- Purpose: a track on which a flap folder's base is slid by hand and clamped, to suit the length of a case.
- It spans 1,095 mm between two cross members, each 50 mm high, and its top face must be level with theirs.
- The base plate lies on the top face. Two cheeks, 50.5 mm apart inside and 35 mm deep, hang from it and guide it along the sides.
- An M8 clamping lever in one cheek presses its tip on the beam's side, 20 mm below the top, anywhere along the travel. A firm hand gives about 4.6 kN.
- Vertical load: 275 N from the folder's weight and the flap, at mid-span at worst.
- Below the top face, 80 mm is free.
- The surroundings are dry and dusty. 20 a year.

The cheeks fix the width at 50 mm, with a nominal 0.5 mm to slide. That is too little: a cold-formed section may be 0.5 mm oversize, each of its sides may bulge by 0.5 mm besides, and paint on the four sliding faces takes about 0.3 mm more, so at worst the base is 1.3 mm too tight to go on. The base's designer is therefore asked to move the lever's cheek out by 2 mm, to 52.5 mm inside, before the base is made. That leaves at least 0.7 mm, and the lever still draws the other cheek flat against the beam. The beam stays 50 mm wide. A 50 × 50 mm hollow section also matches the cross members' height, so the top faces line up on a flat welding table.

Bending hardly matters: 275 N × 1,095 / 4 = 75 Nm on about 12,700 mm³ is 6 MPa.

The clamp's tip settles the wall. Take the side as a strip held at both edges and as wide as it is long. A 3 mm wall would see about 380 MPa and dent, and the base would then catch in the dents. A 6 mm wall sees about 96 MPa.

So the beam is 50 × 50 × 6 mm S235, sawn square to 1,095 mm and welded in at both ends. It has no holes or stops, because the clamp holds at any point.

The model, in OpenSCAD:

```openscad
// Folder beam.

$fn = 96;

TUBE = 50;
HEAVY_WALL = 6;
TUBE_INNER_R = 2;
FOLD_X = 1565;
FOLD_END = 2710;

// A square with radius r on its corners.
module rounded_square(size, r) {
    offset(r = r) offset(delta = -r) square(size);
}

// Cold-formed hollow section (EN 10219) along x, with one corner at the origin.
module box_tube(length, size, wall) {
    rotate([90, 0, 90])
        linear_extrude(length)
            difference() {
                rounded_square(size, wall + TUBE_INNER_R);
                translate([wall, wall])
                    rounded_square(size - 2 * wall, TUBE_INNER_R);
            }
}

module folder_beam() {
    box_tube(FOLD_END - FOLD_X - TUBE, TUBE, HEAVY_WALL);
}

folder_beam();
```
